Two brush rollers throw wet litter up and back into drawers. This hood is the roof and front wall over them.

Datum: the floor under the middle between the rollers, with the deck lowered.

- Rollers: 140 across, 756 long, axes 75 fore and aft, 70 up.
- Side plates, 770 apart inside, are welded to its ends as far as 148 aft.
- Cross ribs stand on its top face, 180 up, and carry the deck.
- Four lengthwise ribs, welded on the same face over the runners' side walls, reach from the rear cross rib to 294 aft and carry the runners' overhang.
- Drawer runners hang from the roof until 294 aft, 738 wide overall. Wheel brackets leave 744 there.
- Litter up to 35 high must pass under the front.
- A 10 mm spray pipe comes through the roof, 34 ahead and 42 to the right.
- Constant water, grit and salt.
- 200 a year.

Constant wet and thrown grit call for stainless. The 304 specified so far pits under constant salt, most of all where wet grit lies on it, so the sheet must be changed to 316L before the hood is made. Since the ribs above carry the load, 2 mm sheet is enough for the hood itself.

It is one laser-cut blank with two bends. The roof runs level at 180, slopes down over the front roller, then drops to a lip 35 above the floor. The slope keeps about 8 mm from the bristles and the front wall 7 mm, so litter is carried round with the roller and has no corner to pack into.

The sheet is 770 wide between the side plates. Behind them it steps in to 738, the width of the runners, and passes the wheel brackets with 3 mm on each side. A 14 mm hole gives the spray pipe room. The part is too long for the tumbler, so its edges are brushed.

CAD program (CadQuery, mm):

```python
"""Deck hood."""

import math

import cadquery as cq

SIDES = (1, -1)
DECK_X = 385
DECK_TOP = 180
DECK_END = 148
SPRAY_AT, SPRAY_X = (-34, 162), -42
HOOD_T = 2
LIP_Z = 35
TRAY_X = 196
TRAY_W = 340
RUNNER_W = TRAY_W + 6
HOOD_Y = 294

BEND_R = 3  # inside the sheet
slope = math.atan2(DECK_TOP - 112, 154 - 60)

# corners (y, z) of the two bends, on the outer and the inner skin
outer = [(-60, DECK_TOP), (-154, 112)]
inner = [
    (-60 + HOOD_T * math.tan(slope / 2), DECK_TOP - HOOD_T),
    (-154 + HOOD_T, 112 - HOOD_T * math.tan((math.pi / 2 - slope) / 2)),
]

hood = (
    cq.Workplane("YZ")
    .workplane(offset=-DECK_X)
    .polyline(
        [
            (HOOD_Y, DECK_TOP),
            *outer,
            (-154, LIP_Z),
            (-154 + HOOD_T, LIP_Z),
            *inner[::-1],
            (HOOD_Y, DECK_TOP - HOOD_T),
        ]
    )
    .close()
    .extrude(2 * DECK_X)
)
for corners, r in ((outer, BEND_R + HOOD_T), (inner, BEND_R)):
    for y, z in corners:
        hood = hood.edges(cq.NearestToPointSelector((0, y, z))).fillet(r)

# narrower between the rear wheels
notch_x = TRAY_X + RUNNER_W / 2
hood = hood.cut(
    cq.Workplane("XY")
    .pushPoints([(s * (notch_x + 400) / 2, (DECK_END + 500) / 2) for s in SIDES])
    .rect(400 - notch_x, 500 - DECK_END)
    .extrude(200)
)

hood = hood.cut(
    cq.Workplane("XY").center(SPRAY_X, SPRAY_AT[0]).circle(14 / 2).extrude(200)
)

result = hood
```
